A camera-guided underwater vehicle has a dry hull in sections. The one behind the nose houses the motor boards, which must shed heat to the water, and a camera that looks down. Design that section.

Measured from its fore face, on the hull's axis:
- length to the next section: 245 mm; both neighbours are 180 mm across flats, with flats 116 mm wide on the next section
- each end receives a plug of 163.85 mm diameter, 16 mm long, with two 3 mm O-rings
- boards and guides inside fill a 146 mm circle
- camera axis at 126 mm, straight down, clear view 58 mm
- its pane is 80 mm across, clamped from outside by a ring of 108 mm with eight M3 screws evenly spaced on a 94 mm circle; the ring may be turned to any angle
- draw latches, top and bottom at both ends: M3 screws 11 and 21 mm from the joint
- a 4 mm dowel clocks each joint, 50 mm to starboard of the axis and 85.5 mm above it: the next section's stands out 6 mm, and the nose has a 4.2 mm hole, 7 mm deep, for one 14 mm long that is pressed into this section

Depth is 10 m, or 0.1 MPa. Quantity: one a year.

Motor heat and blind threads settle this section. 6061-T6 conducts well; heavy tube is bored for the seals and milled to eight sides outside.

Seven slots in each bevel, 15 mm deep, raise the wetted outline from 645 to 1,485 mm, or 2.3 times. They leave 5.65 mm of wall.

Both ends have a 164 mm seal bore, 17 deep, so the 16 mm plugs never bottom before the hull faces meet. The latch screws fall over the seal bore and the 160 mm land behind it, where the wall is 8 and 10 mm.

The window lies on the lower flat, whose 116 mm takes the 108 mm ring. The flat is only 6 mm thick on its centre line. I therefore turn the screw circle by 22.5°, which puts the nearest screws 18 mm to the side, where nearly 8 mm is left for a blind thread. A groove 1.9 mm deep squeezes a 2.5 mm O-ring by 24%. Pry slots at both ends start the joints.

CAD program (CadQuery, mm):

```python
"""Front hull."""

import math
import cadquery as cq

PORT = (1, 0, 0)
DOWN = (0, 0, -1)
SIDES = (1, -1)
PITCH = {3: 0.5, 4: 0.7, 5: 0.8, 6: 1.0}


def polar(r, count, first):
    return [(r * math.cos(math.radians(first + 360 * k / count)), r * math.sin(math.radians(first + 360 * k / count))) for k in range(count)]


HULL, DECK = 180, 116
BEVEL = (HULL + DECK) / 2 / math.sqrt(2)
NOSE_JOINT = -263
MID_FRONT = -18
FRONT_LENGTH = MID_FRONT - NOSE_JOINT
FIN_SLOTS, FIN_PITCH, FIN_SLOT = 7, 6, 4
FIN_DEPTH = 15
SEAL_BORE, LAND_BORE, ROOM_BORE = 164, 160, 168
SEAL_DEPTH, LAND_END = 17, 27
SEAL_RAMP = (1.1, 3.2)  # a seal bore's mouth is 1 mm wider than its rings
DOWEL_IN = 8
DOWEL_SEAT = 3.98
DOWEL_SLIP = 4.2
DOWEL_ROOM = 7
HULL_DOWEL = (-50, 85.5)
PRY = (12, 5, 2)
PRY_X = 48
PRY_DEPTH = 5
APERTURE = 58
BEZEL_SCREWS = polar(47, 8, 22.5)
PANE_RING, PANE_CORD, PANE_GROOVE, PANE_GROOVE_DEPTH = 66, 2.5, 3.4, 1.9
DOWN_WINDOW = -137
LATCH_HOLES = (11, 21)
M3_BLIND = 5.3  # thread depth that leaves the hull tight


def core_depth(m, depth):
    return round(depth + 1.5 * PITCH[m] + 0.1, 1)


def tap(plane, points, m, depth):
    """Blind threads, with the tap drill running on beyond them."""
    thread = cq.Workplane(plane).pushPoints(points).circle(m / 2).extrude(-depth)
    core = cq.Workplane(plane).pushPoints(points).circle((m - PITCH[m]) / 2).extrude(-core_depth(m, depth))
    return thread.union(core)


def mouth(bore, y, way, lead, length):
    """The lead-in of a bore."""
    return [(bore / 2 + lead, y), (bore / 2, y + way * length)]


def hull_bore(end, way, land=LAND_BORE):
    """A hull section's bore from one end inward: seal bore, shoulder, land, and the step out to the room."""
    return [*mouth(SEAL_BORE, end, way, *SEAL_RAMP), *((d / 2, end + way * y) for d, y in ((SEAL_BORE, SEAL_DEPTH), (land, SEAL_DEPTH), (land, LAND_END), (ROOM_BORE, LAND_END)))]


def hull_shell(length):
    shell = cq.Workplane("XZ").rect(HULL, HULL).extrude(-length).edges("|Y").chamfer((HULL - DECK) / 2)
    for angle in (45, 135, 225, 315):
        slots = (
            cq.Workplane("XZ")
            .transformed(rotate=(0, 0, angle))
            .center(BEVEL, 0)
            .rarray(1, FIN_PITCH, 1, FIN_SLOTS)
            .rect(2 * FIN_DEPTH, FIN_SLOT)
            .extrude(-length)
        )
        shell = shell.cut(slots)
    bore = (
        cq.Workplane("XY")
        .polyline([(0, 0), *hull_bore(0, 1), *hull_bore(length, -1)[::-1], (0, length)])
        .close()
        .revolve(360, (0, 0, 0), (0, 1, 0))
    )
    return shell.cut(bore)


KEEL_FACE = cq.Plane(origin=(0, DOWN_WINDOW - NOSE_JOINT, -HULL / 2), xDir=PORT, normal=DOWN)

hull = hull_shell(FRONT_LENGTH)

# window seat
aperture = cq.Workplane(KEEL_FACE).circle(APERTURE / 2).extrude(-HULL / 4)
track = (
    cq.Workplane(KEEL_FACE)
    .circle((PANE_RING + PANE_CORD + PANE_GROOVE) / 2)
    .circle((PANE_RING + PANE_CORD - PANE_GROOVE) / 2)
    .extrude(-PANE_GROOVE_DEPTH)
)
hull = hull.cut(aperture).cut(track).cut(tap(KEEL_FACE, BEZEL_SCREWS, 3, M3_BLIND))

# pry slots
for s in SIDES:
    slots = (
        cq.Workplane("XY", origin=(0, 0, s * HULL / 2))
        .pushPoints([(s * PRY_X, y) for y in (0, FRONT_LENGTH)])
        .rect(PRY[0], PRY[1])
        .extrude(-s * PRY_DEPTH)
        .edges("|Z")
        .fillet(PRY[2])
    )
    hull = hull.cut(slots)

# dowel holes
hull = hull.cut(cq.Workplane("XZ").moveTo(*HULL_DOWEL).circle(DOWEL_SEAT / 2).extrude(-DOWEL_IN))
hull = hull.cut(
    cq.Workplane("XZ", origin=(0, FRONT_LENGTH, 0)).moveTo(*HULL_DOWEL).circle(DOWEL_SLIP / 2).extrude(DOWEL_ROOM)
)

# latch holes, measured from the middle of the hull's length
latches = [(0, end * (FRONT_LENGTH / 2 - u)) for end in SIDES for u in LATCH_HOLES]
for s in SIDES:
    face = cq.Plane(origin=(0, FRONT_LENGTH / 2, s * HULL / 2), xDir=PORT, normal=(0, 0, s))
    hull = hull.cut(tap(face, latches, 3, M3_BLIND))

result = hull
```
